Needed: the small gear that turns a robot's wrist, 150 a year.

It sits on a reducer's shaft with splines to ISO 14, 6 x 13 x 16, 19 mm long below a shoulder. The shaft's end is tapped M5 for a washer that holds the gear against the shoulder. It drives a hardened wheel with 84 teeth of module 1.5, 20 degree pressure angle, at a centre distance of 78.75 mm. The wheel's face is 18 mm wide and begins 1 mm below the shoulder. Its teeth are cut 0.08 mm thin, and the pair should have about 0.15 mm of play.

Peak torque on the shaft is 33 N m, in both directions, at up to 120 rpm. The gears are greased and under a cover, but the hall is dusty. It must come off the shaft for service.

Centre distance and module fix the count: 2 x 78.75 / 1.5 - 84 = 21 teeth, enough to avoid undercut. The teeth are thinned by 0.08 mm like the wheel's, which gives 0.16 mm of play.

The tooth force is 33 / 0.01575 = 2.1 kN. On 18 mm of face, with a form factor of 0.33, that bends the tooth root with 2,100 / (18 x 1.5 x 0.33) = 235 MPa, reversing. So it is 42CrMo4, turned, broached, hobbed and hardened, with the bore ground last to run true on the 13 mm diameter.

The gear is 20 mm long. It overlaps the wheel by 1 mm at each side, and stands 1 mm past the shaft's end, so the washer clamps the gear and not the shaft. On the splines the pressure is 33 / (0.00725 x 6 x 1.5 x 19) = 27 MPa. Between the grooves' corners and the tooth roots 5.6 mm of steel is left.

The model, in build123d:

```python
"""Wrist pinion. The washer's end lies on z = 0, and the end at z = 20 meets the shaft's shoulder."""

import math
from collections import namedtuple
from functools import cache
from build123d import *

Splines = namedtuple("Splines", "teeth minor major width")  # ISO 14, centred on the minor diameter
SPLINE_R = 0.5
SPLINE_OVER = 0.2
LEAD_IN = 0.5
Frame = namedtuple("Frame", "side flange circle screw spigot spigot_h shaft shaft_l rotor cap cap_h plug plug_l")
FRAME_60 = Frame(60, 8, 70, 5, 50, 3, 14, 30, 28, 58, 23, 14, 12)
Planetary = namedtuple("Planetary", "side length spigot spigot_h circle screw boss shoulder splines seat frame")
WRIST_BOX = Planetary(62, 62, 40, 3, 52, 5, 20, 14, Splines(6, 13, 16, 3.5), 20, FRAME_60)
WRIST_M = 1.5
WRIST_Z1 = 21
WRIST_BACKLASH = 0.08
HIGH = (Align.CENTER, Align.CENTER, Align.MAX)
Z = Vector(0, 0, 1)


def polar(r, degrees):
    return r * math.cos(math.radians(degrees)), r * math.sin(math.radians(degrees))


def level(z):
    return Plane.XY.offset(z)


def holes(plane, points, d, depth):
    """Plain holes into the part that is being built, from plane downward."""
    with Locations(*[plane.location * Pos(*p) for p in points]):
        Cylinder(d / 2, depth, align=HIGH, mode=Mode.SUBTRACT)


def seats(plane, points, d, depth):
    """Holes for a fit, with a lead-in at the mouth."""
    holes(plane, points, d, depth)
    with Locations(*[plane.location * Pos(*p) for p in points]):
        Cone(d / 2, d / 2 + LEAD_IN, LEAD_IN, align=HIGH, mode=Mode.SUBTRACT)


def gear_outline(m, teeth, thinner, outer=1.0, inner=1.25):
    """Involute teeth of 20 degrees, with a tooth on +x."""
    r, pressure = m * teeth / 2, math.radians(20)
    base, root, tip = r * math.cos(pressure), r - inner * m, r + outer * m

    def half(radius):
        a = math.acos(min(base / radius, 1))
        return math.degrees((math.pi * m / 2 - thinner) / (2 * r) + math.tan(pressure) - pressure - math.tan(a) + a)

    start, blend = max(base, root), 0.45 * m * (root < base)
    sweep = math.degrees(blend / root)
    radii = [start + (tip - start) * f for f in (0, 0.12, 0.35, 0.65, 1)]
    with BuildSketch() as sketch:
        with BuildLine():
            for k in range(teeth):
                a, step = 360 * k / teeth, 360 / teeth
                for side in (-1, 1):
                    Spline(*[polar(q, a + side * half(q)) for q in radii])
                    if blend:
                        Line(polar(root + blend, a + side * half(start)), polar(start, a + side * half(start)))
                        ThreePointArc(*[polar(root + blend * up, a + side * (half(start) + sweep * out)) for up, out in ((1, 0), (0.3, 0.3), (0, 1))])
                ThreePointArc(polar(tip, a - half(tip)), polar(tip, a), polar(tip, a + half(tip)))
                ThreePointArc(polar(root, a + half(start) + sweep), polar(root, a + step / 2), polar(root, a + step - half(start) - sweep))
        make_face()
    return sketch.sketch


def pinion(m, teeth, backlash, g):
    s = g.splines
    extrude(gear_outline(m, teeth, backlash), g.seat, dir=Z)
    seats(level(g.seat), [(0, 0)], s.minor, g.seat)
    with BuildSketch() as grooves:
        with PolarLocations(0, s.teeth):
            RectangleRounded(s.major / 2 + SPLINE_OVER, s.width, SPLINE_R, align=(Align.MIN, Align.CENTER))
    extrude(grooves.sketch, g.seat, mode=Mode.SUBTRACT)


@cache
def make_wrist_pinion():
    with BuildPart() as gear:
        pinion(WRIST_M, WRIST_Z1, WRIST_BACKLASH, WRIST_BOX)
    return gear.part


result = make_wrist_pinion()
```
